The polyethylene wheels of a tracked machine run on ball bearings, but warm plastic loosens its hold. A piece is wanted between each bearing and the wheel.

Each wheel has a 39.9 mm seat in both faces, 13.15 mm deep. Between the two seats lie 35.7 mm of plastic. The bearing is a sealed 6202: 35 mm outside, 11 mm wide, with the flat of its outer ring starting at 30 mm diameter. Each bearing goes in from its own face of the wheel. A 20 mm spacer between the two inner rings runs through the centre and must not touch.

One wheel may carry 1.5 kN, shared by its two bearings, with side force in turns. The wheel must not walk off its bearings, yet needs a little axial room to grow. Expect mud, spray and a wheel that gets hot near a fire. The yearly need is 1,440.

Plastic expands several times as much as steel, so a smooth press fit would let go. At 20 mm radius, polyethylene that warms by 110 K grows about 20 × 0.00015 × 110 = 0.33 mm. The outside is therefore knurled to bite about 0.4 mm a side. The model shows it plain at 40 mm, before knurling; the crests must stand at about 40.7 mm, and run along the axis so that the wheel can slide on them as it grows.

The cup is turned from S235 bar. Knurling is done while the bar is still solid, because the finished wall is only 2.5 mm. The bearing's seat is 34.98 mm, a light press on the outer ring, and is masked when the cup is zinc plated.

A 1.8 mm floor stops the bearing. Its 30 mm hole lets it touch the outer ring only and leaves 5 mm a side round the spacer. Total length is 12.8 mm, the bearing plus the floor, so the seat keeps 0.35 mm behind each cup. With a cup in each face, the two floors trap the wheel between them. They still leave it room to grow: over the same 110 K the plastic between the seats lengthens by 35.7 × 0.00015 × 110 = 0.59 mm, and the two gaps give 0.70 mm. A 2 mm floor would give only 0.30 mm. The leading edge has a 0.8 mm chamfer.

The model, in FreeCAD:

```python
"""Bearing cup. The outside is drawn plain, before knurling; the seat is N7, and its floor touches the outer ring only. Z = 0 is its mouth."""

import FreeCAD as App
import Part
from FreeCAD import Vector

wheel_bearing = (15, 35, 11, 21.4)
cup_d = 40
cup_floor_t = 1.8  # leaves a hot wheel room to grow between its two cups
cup_bore = 30
cup_l = wheel_bearing[2] + cup_floor_t


def half_section(points):
    """The section of a turned piece from (diameter, z); a third number chamfers that corner."""
    spots, corners = [Vector(p[0] / 2, 0, p[1]) for p in points], []
    for k, (spot, p) in enumerate(zip(spots, points)):
        if len(p) > 2:
            for n in (spots[k - 1], spots[(k + 1) % len(spots)]):
                corners.append(spot + (n - spot).normalize() * p[2])
        else:
            corners.append(spot)
    return Part.Face(Part.makePolygon(corners + corners[:1]))


seat, depth = wheel_bearing[1] - 0.02, wheel_bearing[2]
section = half_section([(cup_bore, -cup_l), (cup_d, -cup_l, 0.8), (cup_d, 0), (seat, 0, 0.5), (seat, -depth), (cup_bore, -depth)])
cup = section.revolve(Vector(0, 0, 0), Vector(0, 0, 1), 360)

result = cup
Part.show(result)
```
